- Job: the long link between shoulder and elbow of a robotic camera arm. Wires run through it.
- Datum: the shoulder end, z = 0.
- Shoulder fitting: stop face at z = 0, 108 mm across, with a spigot 102.9 mm in diameter reaching 28 mm into the link.
- Elbow fitting: the same spigot, entering from a stop face at z = 399 mm.
- Each spigot takes three headed pins, pushed in radially from outside once the link is on. They lie 12 mm from the stop face at 110, 180 and 250°; heads are 6 mm across and 2 mm high, and bear on the spigot.
- Load: up to 800 N m of bending or twist in a brake stop.
- Stiffness: 98 N acting 1173 mm from the datum may sink 0.5 mm at most through bending of this link.
- 1,500 a year.

Stiffness decides the section. A 108 x 3 mm tube in 6063-T6 has I = π × 52.5³ × 3 = 1.36 million mm⁴, and the 98 N load sinks 0.4 mm. It also lies flush with both fittings.

Extruded tube is sawn to 399 mm, and only the ends are machined. Each is bored to 103 mm over 29 mm. That leaves an even 0.05 mm of glue round the spigot, which an extruded bore wouldn't, and the extra 1 mm keeps the spigot's end clear. A 0.5 mm chamfer leads it in, and a short cone ends the seat without a sharp step.

The seat's wall is 2.5 mm: 800,000 / (π × 52.75² × 2.5) = 37 MPa, or about 110 MPa at a hole's edge. 6063-T6 yields at about 170 MPa.

The three holes at each end are 6.4 mm, so the pin heads pass without touching and glue fills the gap. The heads stay below the outside.

CAD program (FreeCAD, mm):

```python
"""Upper tube."""

import FreeCAD as App
import Part
from FreeCAD import Vector

UPPER_ARM = 612
LARGE_PORT = 87
MEDIUM_PORT = 74
UPPER_D = 108
UPPER_WALL = 3
BOND_LENGTH = 28
TUBE_SKIM = 0.5
TUBE_DOWEL_HEAD = (6, 2)
TUBE_DOWEL_PLAY = 0.4
TUBE_DOWEL_AT = 12
TUBE_DOWEL_ANGLES = (110, 180, 250)
CONE_LENGTH = 40
ELBOW_COLLAR = 12
UPPER_TUBE = UPPER_ARM - LARGE_PORT - CONE_LENGTH - MEDIUM_PORT - ELBOW_COLLAR


def make_turned(profile):
    """Revolves a profile of (radius, length along the axis)."""
    points = [Vector(r, 0, z) for r, z in profile]
    face = Part.Face(Part.makePolygon(points + points[:1]))
    return face.revolve(Vector(0, 0, 0), Vector(0, 0, 1), 360)


def tube_seat(d, wall, z, way):
    """The bored seat in a tube's end at z; way: the side on which the tube lies."""
    r = d / 2 - wall
    chamfer = 0.5
    return [
        (r + TUBE_SKIM + chamfer, z),
        (r + TUBE_SKIM, z + way * chamfer),
        (r + TUBE_SKIM, z + way * (BOND_LENGTH + 1)),
        (r, z + way * (BOND_LENGTH + 1 + TUBE_SKIM)),
    ]


def tube_dowels(end, r, d, depth):
    """Three headed dowels, unevenly spaced, clock a bonded seat and back its glue. Each is tight in the fitting, where its head
    stops it, and 0.2 clear all round in the tube, where the glue fills the gap. end: the tube's, with z into the tube"""
    over = 1
    hole = Part.makeCylinder(d / 2, depth + over, Vector(r + over, 0, TUBE_DOWEL_AT), Vector(-1, 0, 0))
    turns = [App.Placement(Vector(0, 0, 0), App.Rotation(Vector(0, 0, 1), angle)) for angle in TUBE_DOWEL_ANGLES]
    return [hole.transformed((end * turn).toMatrix()) for turn in turns]


def upper_tube_holes():
    ends = (App.Placement(), App.Placement(Vector(0, 0, UPPER_TUBE), App.Rotation(Vector(1, 0, 0), 180)))
    return [
        hole
        for end in ends
        for hole in tube_dowels(end, UPPER_D / 2, TUBE_DOWEL_HEAD[0] + TUBE_DOWEL_PLAY, UPPER_WALL + 0.5)
    ]


def upper_tube_profile():
    r = UPPER_D / 2
    return [(r, 0), (r, UPPER_TUBE), *tube_seat(UPPER_D, UPPER_WALL, UPPER_TUBE, -1), *tube_seat(UPPER_D, UPPER_WALL, 0, 1)[::-1]]


result = make_turned(upper_tube_profile()).cut(upper_tube_holes())
Part.show(result)
```
